Six equal legs hold an aluminium nest above an aluminium base plate in a press. Design the leg.

From the base plate's top face, the nest's underside is 85 mm up. Both plates can be bored with a round seat 3 mm deep at each leg, 0.05 mm over whatever diameter you choose, up to 30 mm. The seats hold the leg sideways. In the nest an M12 thread runs 21 mm on from the bottom of its seat. From below, an M8 screw comes through the base and reaches 22 mm past the bottom of that seat.

The press pushes 5.4 kN through the six legs, 0.9 kN each. All six must be the same length, since they set the nest level. Hoses run between them. The legs are fitted to the nest first, by hand. 240 are needed a year.

Length matters more than strength here, so each leg is one turned piece with both seating faces cut on the lathe: C45 bar, nickel-plated.

It is 91 mm between faces, 85 mm of clear height plus 3 mm in each seat. I choose 25 mm bar. Round the M12 stud that leaves about 340 mm² of shoulder, so 0.9 kN presses on the aluminium nest with under 3 MPa, and there is still ample room between legs for hoses.

The top stud is 18 mm long and stops short of the end of its 21 mm thread. A 3 mm relief behind it lets the shoulder reach the bottom of the seat. The foot is tapped M8, 26 mm deep, for the 22 mm of screw. A 5.5 mm cross hole, 8 mm below the upper shoulder, stays just outside the seat and takes a tommy bar.

The part in CadQuery (millimetres):

```python
"""Lower pillar, foot down: z = 0 is its foot face, in the seat 3 mm below the base plate's top face."""

import cadquery as cq

PILLAR_D = 25
PILLAR_SEAT = 3
LOWER_PILLAR = 85
FOOT_STUD, SOCKET = 18, 26
EDGE, LEAD_IN, RELIEF = 0.5, 1.3, 3

# diameter, length, tapped socket, head stud
d, length, socket, head = PILLAR_D, LOWER_PILLAR + 2 * PILLAR_SEAT, 8, (12, FOOT_STUD)
size, reach = head

PITCH = {8: 1.25}
TAP_DRILL = {8: 6.8}

piece = cq.Workplane("XY").circle(d / 2).extrude(length).edges("%CIRCLE").chamfer(EDGE)

piece = (
    piece.faces(">Z").workplane()
    .circle(size / 2 - LEAD_IN).extrude(RELIEF)
    .faces(">Z").workplane()
    .circle(size / 2).extrude(reach - RELIEF)
    .faces(">Z").edges().chamfer(LEAD_IN)
)

# Tapped over the span, and drilled three pitches deeper.
tap = cq.Workplane("XY").circle(socket / 2).extrude(SOCKET)
drill = cq.Workplane("XY").circle(TAP_DRILL[socket] / 2).extrude(SOCKET + 3 * PITCH[socket])
piece = piece.cut(tap.union(drill))

# for a tommy bar
bar = cq.Workplane("YZ").center(0, length - 8).circle(5.5 / 2).extrude(d, both=True)

result = piece.cut(bar)
```
